We need a small rocker for the rotor head, 240 a year, two per helicopter. It sits on a slider that moves along the mast and passes tilt from the swashplate to the stabiliser paddles.

Take the pivot as datum. Its axis is level and square to the slider's side face, which lies 15 mm from the mast's axis. The pivot is a bronze bush, 4.94 mm in diameter and 6.2 mm long, standing on that face. On one side, 34 mm from the pivot, a link eye 6 mm thick must swing in the plane through the mast's axis, held by an M3 screw and a bush of its own. On the other side, 33 mm from the pivot, the ball of a control rod is held by an M3 screw on the outer face, away from the mast.

The paddles ask about 3 N of the rod; allow 10 N. The slider reaches 16 mm to each side of the pivot. The head turns at 1,300 rpm in spray mist.

Two links in different planes meet on one rocker, so the arm is a flat bar with a boss on one end. I mill it from 7075-T6, which holds small threads well.

The bar is 6 mm thick, which leaves 0.2 mm of side play on the 6.2 mm bush and gives the rod's M3 screw two diameters of thread. It is 10 mm wide with round ends, so 2.5 mm of metal stands on each side of the reamed 5 mm pivot hole. At 10 N the stress is negligible; threads and bore set the section.

On the 34 mm end the boss rises to 18 mm from the outer face. That ends 3.1 mm short of the mast's plane: half the 6 mm eye plus 0.1 mm of play, so the link pulls in that plane. The boss is 10 mm in diameter, stands 13 mm clear of the slider's end, and is tapped M3, 7 mm deep.

The model, in FreeCAD:

```python
"""Washout arm. The boss on its long end carries the link eye in the plane through the mast's axis. The pivot's axis is z, which runs from the outer face at z = 0 toward the mast."""

import FreeCAD as App
import Part
from FreeCAD import Vector

PITCH = {2.5: 0.45, 3: 0.5, 4: 0.7, 5: 0.8, 6: 1.0}  # ISO coarse threads
LEVER = 6
LEVER_R = 5
WASHOUT_LONG = 34
WASHOUT_SHORT = 33
SLIDER_HALF = 15
PIVOT_D = 5
TAP_D = 3
TAP_DEPTH = 7
AIR = 3


def through_hole(d, x):
    return Part.makeCylinder(d / 2, LEVER + 2 * AIR, Vector(x, 0, -AIR))


def blind_tap(d, x, top, depth):
    thread = Part.makeCylinder(d / 2, depth + AIR, Vector(x, 0, top - depth))
    # the drill goes deeper than the tap
    core, extra = d / 2 - PITCH[d] / 2, 2 * PITCH[d]
    drill = Part.makeCylinder(core, depth + extra, Vector(x, 0, top - depth - extra))
    return [thread, drill]


high = SLIDER_HALF + LEVER - LEVER / 2
bar = Part.makeBox(WASHOUT_SHORT + WASHOUT_LONG, 2 * LEVER_R, LEVER, Vector(-WASHOUT_SHORT, -LEVER_R, 0))
short_end = Part.makeCylinder(LEVER_R, LEVER, Vector(-WASHOUT_SHORT, 0, 0))
boss = Part.makeCylinder(LEVER_R, high, Vector(WASHOUT_LONG, 0, 0))
arm = bar.fuse(short_end).fuse(boss).removeSplitter()

holes = [through_hole(PIVOT_D, 0), through_hole(TAP_D, -WASHOUT_SHORT)]
holes += blind_tap(TAP_D, WASHOUT_LONG, high, TAP_DEPTH)
for hole in holes:
    arm = arm.cut(hole)

result = arm
Part.show(result)
```
